The control strip above a freezer's door. Sizes in mm: x from the centreline, y back from the door's face, z from the floor.
- Cover z 781 to 825, y 0 to 50.
- Cabinet walls, inside at x ±296.9, have 4.5 holes at y 80, z 803. Beside them, slots 26 high run 44 deep from y 50.
- Front, z 803: lock, 19 across and 16 over flats, x −27.5; USB 16×9, x −262; display and touch keys, together 103×24, x −171.6; board fixings 178×24 apart, centred on x −190.
- Underside (x, y): switch 28×24 (50, 33); buzzer (−148, 25); M4 earth screw (−167, 30); fixed hinge pin, 7.8 thick (286, 12).
- The lock's cam, 2×16 and 35 long, swings down from the left at y 15.7. Pulling the locked door loads it forward with 200×563/313 = 360 N.
- 2,000 a year; no press tools.

The circuit board mounts from behind, so this is a shallow box with an open back, 44 high and 50 deep. It is laser cut and folded from 1.21 galvanised steel, then powder coated; no press tool is needed.

Both ends run on as tongues, 24 high and 42 long, which slide inside the cabinet's walls with 0.2 mm of play. Each has a 5.4 hole for a clinch nut, so the screws sit at the sides and none shows in front.

The strip goes on after the top hinge. A 9 mm slot, open to the rear, lets it slide past the pin.

The cam's slot is 42 × 3.6. The length suits its swing; the width leaves 0.8 each side, so a cam that is pulled forward soon leans on the slot's edge and spares the lock's seat. Flats in the lock's hole stop the barrel from turning.

Steel would screen the touch keys, hence the 112 × 29 opening. Five slots below let the buzzer be heard.

The part in CadQuery (millimetres):

```python
"""Fascia."""

import cadquery as cq

SKIN = 0.61
TRIM_T = 1.21
HALF = 297.5
FRONT = 50
TOP = 825
SEAM = 0.2
INSIDE = HALF - SKIN
PIVOT_X = 286
PIVOT_Y = 12
PIN_D = 8
FASCIA_LOW, FASCIA_X = 781, INSIDE - SEAM
FASCIA_Z = (FASCIA_LOW + TOP) / 2
TONGUE_L, TONGUE_H, SIDE_SCREW_Y = 42, 24, 80  # the tongues reach into the cabinet
USB_X, USB = -262, (16, 9)  # opening for a USB A socket
LOCK_X = -27.5
LOCK_D = 19
LOCK_FLAT = 16
CAM_Y = 15.7
SWITCH_AT = (50, 33, FASCIA_LOW)
SWITCH = (28, 24)
EARTH_SCREW_AT = (-167, 30, FASCIA_LOW)
BOARD_X = -190
BOARD_HOLES = (178, 24)
BUZZER_X = -148  # sounds through slots in the underside
CLINCH_D = 5.4
CLEAR = {3: 3.4, 4: 4.5, 5: 5.5, 6: 6.6, 8: 9}


def block(xs, ys, zs):
    spans = (xs, ys, zs)
    centre = tuple(sum(span) / 2 for span in spans)
    return cq.Workplane("XY").box(*[b - a for a, b in spans]).translate(centre)


def fold(bends, outer, inner):
    """Channel of sheet between two blocks, with its front bends rounded."""
    hollow = block(*inner).edges(bends).fillet(t)
    return block(*outer).edges(bends).fillet(2 * t).cut(hollow)


def rounded(width, height, r, x, y=0):
    """A rectangle with rounded corners, centred on x, y."""
    return cq.Sketch().push([(x, y)]).rect(width, height).reset().vertices().fillet(r)


def lock_hole():
    """The cam lock's cut-out, 19.2 with two flats."""
    plane = cq.Workplane("XZ", origin=(LOCK_X, 0, FASCIA_Z))
    flats = plane.rect(2 * LOCK_D, LOCK_FLAT + SEAM).extrude(-t)
    return plane.circle((LOCK_D + SEAM) / 2).extrude(-t).intersect(flats)


t, bend, end = TRIM_T, 2 * TRIM_T, FRONT + TONGUE_L

xs = (bend - FASCIA_X, FASCIA_X - bend)
fascia = fold(
    "|X and <Y",
    (xs, (0, FRONT), (FASCIA_LOW, TOP)),
    (xs, (t, FRONT), (FASCIA_LOW + t, TOP - t)),
)
zs = (FASCIA_LOW + bend, TOP - bend)
fascia = fascia.union(
    fold(
        "|Z and <Y",
        ((-FASCIA_X, FASCIA_X), (0, FRONT), zs),
        ((t - FASCIA_X, FASCIA_X - t), (t, FRONT), zs),
    )
)
for zs in ((FASCIA_LOW, FASCIA_LOW + t), (TOP - t, TOP)):  # closed corners
    fascia = fascia.union(block((-FASCIA_X, FASCIA_X), (bend + 0.6, FRONT), zs))
for xs in ((-FASCIA_X, t - FASCIA_X), (FASCIA_X - t, FASCIA_X)):
    fascia = fascia.union(block(xs, (bend + 0.6, FRONT), (FASCIA_LOW + t + 0.3, TOP - t - 0.3)))
    fascia = fascia.union(block(xs, (FRONT, end), (FASCIA_Z - TONGUE_H / 2, FASCIA_Z + TONGUE_H / 2)))

side = cq.Workplane("YZ", origin=(0, SIDE_SCREW_Y, FASCIA_Z))
fascia = fascia.cut(side.circle(CLINCH_D / 2).extrude(HALF, both=True))

front = cq.Workplane("XZ", origin=(0, 0, FASCIA_Z))
fascia = (
    fascia.cut(lock_hole())
    .cut(front.placeSketch(rounded(*USB, 1, USB_X)).extrude(-t))
    .cut(front.placeSketch(rounded(112, 29, 2, -171)).extrude(-t))  # display and touch keys
    .cut(front.center(BOARD_X, 0).rarray(*BOARD_HOLES, 2, 2).circle(2.1).extrude(-t))
)

under = cq.Workplane("XY", origin=(0, 0, FASCIA_LOW))
fascia = (
    fascia.cut(under.placeSketch(rounded(42, 3.6, 1, LOCK_X - 10.5, CAM_Y)).extrude(t))
    .cut(under.center(*SWITCH_AT[:2]).rect(SWITCH[0] + SEAM, SWITCH[1] + SEAM).extrude(t))
    .cut(under.center(*EARTH_SCREW_AT[:2]).circle(CLEAR[4] / 2).extrude(t))
    .cut(under.center(BUZZER_X, FRONT / 2).rarray(5.5, 1, 5, 1).slot2D(26, 3, 90).extrude(t))
    .cut(
        under.center(PIVOT_X, FRONT)
        .slot2D(2 * (FRONT - PIVOT_Y) + PIN_D + 1, PIN_D + 1, 90)
        .extrude(t)
    )
)

result = fascia
```
